Each end of a servo stator's twelve teeth needs a piece that keeps the coil off the steel edge and guides the wire while a needle winds it; that makes 480,000 a year, for a 220 V winding that runs hot and is soaked in resin. From the motor's axis, the tooth is 13 mm wide and its winding room runs from 38.5 to 53.5 mm, with a 3 mm hole in the steel at 56.8 mm; from the stack's end face, insulating film stands 2.5 mm up along both flanks, the coil of 0.71 mm wire builds to 8 mm, and at one end of the stack a board rests at 8.5 mm. The rotor passes inside a 37 mm radius, and the needle needs a lane of about 2 mm between neighbouring coils.

At 480,000 a year with a guiding shape on both sides of the coil, this is a moulding. Glass-filled PA6 of grade V0 insulates and stays stiff under wire tension.

- The saddle is 3.7 mm high, 1.2 mm above the film's edge, so the wire turns on a 1 mm radius and doesn't cut the film.
- Two cheeks, 1.45 mm thick, stand 8.5 mm high. They hold the 8 mm coil and carry the board.
- Both cheeks end 1 mm short of the midline between teeth, which leaves the needle its lane.
- The inner cheek starts at 37.05 mm, just outside the rotor's way.
- A foot with a 2.9 mm peg, 3 mm long, drops into the steel's hole and keeps the piece from sliding. With 0.1 mm of play it doesn't grip, so the winding fixture must hold the pieces against the stack until wire and resin do.
- The saddle is hollow from below, with walls of 1.5 mm on top and along the flanks and 2.2 mm at the ends, under the cheeks, so it sinks little as it cools. All walls draw along one axis.

CAD program (FreeCAD, mm):

```python
"""Tooth insulator. It lies on the tooth's end at z = 0, between the cuffs of two liners, and carries the coil's end between its cheeks."""

import math
import FreeCAD as App
import Part
from FreeCAD import Vector

DRAFT_IN = 3
TEETH = 12
TOOTH_W = 13
SHOE_X = 38.5
YOKE_X = 53.5
LINER_CUFF = 2.5
CAP_H, CAP_WALL, CHEEK_H, CHEEK_T = 3.7, 1.5, 8.5, 1.45
PEG_X, PEG_HOLE, PEG_PLAY, PEG_L = 56.8, 3, 0.1, 3  # behind each tooth, where the yoke carries least flux
COIL_GAP = 1


def slope(degrees):
    return math.tan(math.radians(degrees))


def rectangle(x_from, x_to, width, z, corner_r=0.0):
    """A wire at height z, centred on y = 0."""
    y = width / 2
    if not corner_r:
        return Part.makePolygon([
            Vector(x_from, -y, z), Vector(x_to, -y, z),
            Vector(x_to, y, z), Vector(x_from, y, z), Vector(x_from, -y, z),
        ])
    x0, x1, yc = x_from + corner_r, x_to - corner_r, y - corner_r
    up = Vector(0, 0, 1)
    return Part.Wire([
        Part.makeCircle(corner_r, Vector(x1, yc, z), up, 0, 90),
        Part.makeLine(Vector(x1, y, z), Vector(x0, y, z)),
        Part.makeCircle(corner_r, Vector(x0, yc, z), up, 90, 180),
        Part.makeLine(Vector(x_from, yc, z), Vector(x_from, -yc, z)),
        Part.makeCircle(corner_r, Vector(x0, -yc, z), up, 180, 270),
        Part.makeLine(Vector(x0, -y, z), Vector(x1, -y, z)),
        Part.makeCircle(corner_r, Vector(x1, -yc, z), up, 270, 360),
        Part.makeLine(Vector(x_to, -yc, z), Vector(x_to, yc, z)),
    ])


def tapered(x_from, x_to, width, height, angle, corner_r=0.0):
    """A block that narrows upwards from z = 0."""
    inset = height * slope(angle)
    bottom = rectangle(x_from, x_to, width, 0, corner_r)
    top_r = corner_r - inset if corner_r else 0.0
    top = rectangle(x_from + inset, x_to - inset, width - 2 * inset, height, top_r)
    return Part.makeLoft([bottom, top], True, True)


def drafted(x_from, x_to, width, corner_r, height, angle=DRAFT_IN, round_top=0.0):
    """A core that stands on its outline."""
    core = tapered(x_from, x_to, width, height, angle, corner_r)
    if round_top:
        core = core.makeFillet(round_top, [e for e in core.Edges if e.CenterOfMass.z > height - 0.01])
    return core


SLOT_SLOPE = slope(180 / TEETH)
COIL_BEND_R = CAP_H - LINER_CUFF
FOOT_TO, FOOT_W = PEG_X + PEG_HOLE / 2 + 0.5, 6


def cap_core():
    return drafted(
        SHOE_X + CAP_WALL / 2, YOKE_X - CAP_WALL / 2, TOOTH_W - 2 * CAP_WALL, 1,
        CAP_H - CAP_WALL, round_top=0.5,
    )


cap_x = SHOE_X - CHEEK_T / 2
cap_top = TOOTH_W / 2 - CAP_H / slope(89)
cap = Part.Face(Part.makePolygon([
    Vector(cap_x, -TOOTH_W / 2, 0), Vector(cap_x, TOOTH_W / 2, 0),
    Vector(cap_x, cap_top, CAP_H), Vector(cap_x, -cap_top, CAP_H),
    Vector(cap_x, -TOOTH_W / 2, 0),
])).extrude(Vector(YOKE_X - SHOE_X + CHEEK_T, 0, 0))
cap = cap.makeFillet(COIL_BEND_R - 0.2, [
    e for e in cap.Edges
    if e.CenterOfMass.z > CAP_H - 0.01 and e.BoundBox.YLength < 0.01
])

cheeks = [
    tapered(x, x + CHEEK_T, 2 * (x * SLOT_SLOPE - COIL_GAP), CHEEK_H, 1)
    for x in (SHOE_X - CHEEK_T, YOKE_X)
]

foot = tapered(YOKE_X + CHEEK_T / 2, FOOT_TO, FOOT_W, CAP_WALL, 1)

peg = Part.makeCylinder((PEG_HOLE - PEG_PLAY) / 2, PEG_L, Vector(PEG_X, 0, -PEG_L))
peg = peg.makeChamfer(0.4, [e for e in peg.Edges if e.CenterOfMass.z < -PEG_L + 0.01])

insulator = cap.multiFuse(cheeks + [foot, peg]).removeSplitter()
insulator = insulator.cut(cap_core())

result = insulator
Part.show(result)
```
